The removable rear cover of a robot needs something to be screwed to at its top edge. The only thing near is the underside of a plastic display housing.

- Distances are behind the wheel axle and above the floor.
- The housing's ABS underside is at 614 mm height where it is 140 mm behind the axle, and falls toward the back at 3 degrees. It is flat from 115 to 170 mm.
- The cover's inner face stands upright at 162 mm. It has two 4.8 mm holes for M4 screws, 20 mm either side of the middle, at 597 mm height.
- No holes may be made in the housing here.
- Someone may tug the cover with 120 N.
- The screws are undone at every battery change. Make 150 a year.

With no holes allowed, the lug is bonded on, so it needs a wide foot. It is 56 mm wide and 42 mm long, and its top follows the housing's 3 degree slope with 0.1 mm for glue. The 120 N pulls 17 mm below the joint: 2,040 Nmm over a 56 × 42 mm area peels with 0.12 MPa, little for an adhesive.

It is printed in PA12, which makes the sloping top and the hollow middle in one go. Two 16 mm wide blocks hold the screws. Between them only a 4 mm wall at the cover and a thin roof remain, which saves powder and keeps both screws in one piece at the right spacing.

Repeated screwing would wear threads in nylon, so each block has a 5 mm hole, 11 mm deep, for a melted-in M4 brass insert. The underside slopes up toward the front, to 4 mm of height. The glue is peeled hardest at that edge, but the lug itself bends least there.

CAD program (OpenSCAD, mm):

```openscad
// Housing lug. Bonded under the display housing; the top of the removable rear cover (SKIRT below) is screwed to it.

$fn = 96;

WALL = 3;
GLUE = 0.1;
BACK_Y = 105;
HOUSING_H = 822;
HOUSING_Z = 1027;
HOUSING_DRAFT = 3;
REAR_SKIRT_TOP = HOUSING_Z - HOUSING_H / 2 - 5;  // the rear cover's top edge, low enough to slide out under the housing
SIDES = [1, -1];  // left, right
SKIRT_TOP_SCREW_X = 20;
SKIRT_TOP_SCREW_Z = REAR_SKIRT_TOP - 14;
SKIRT_BACK_Y = 165;
eps = 0.01;

x = SKIRT_TOP_SCREW_X;
z = SKIRT_TOP_SCREW_Z;
face = SKIRT_BACK_Y - WALL - GLUE;

// Height of the housing's drafted underside, less the glue gap.
function housing_low(y) = HOUSING_Z - HOUSING_H / 2 - GLUE - (y - BACK_Y) * tan(HOUSING_DRAFT);

module profile() {
    polygon([
        [face, z - 8],
        [face, housing_low(face)],
        [face - 42, housing_low(face - 42)],
        [face - 42, z + 14],
        [face - 14, z - 8]
    ]);
}

module lug() {
    difference() {
        rotate([90, 0, 90])
            linear_extrude(2 * (x + 8), center = true)
                profile();

        // Pocket between the screws
        translate([-(x - 8), face - 50, z - 10])
            cube([2 * x - 16, 46, 23]);

        // Screw holes
        for (s = SIDES)
            translate([s * x, face - 11, z])
                rotate([-90, 0, 0])
                    cylinder(d = 5, h = 11 + eps);
    }
}

lug();
```
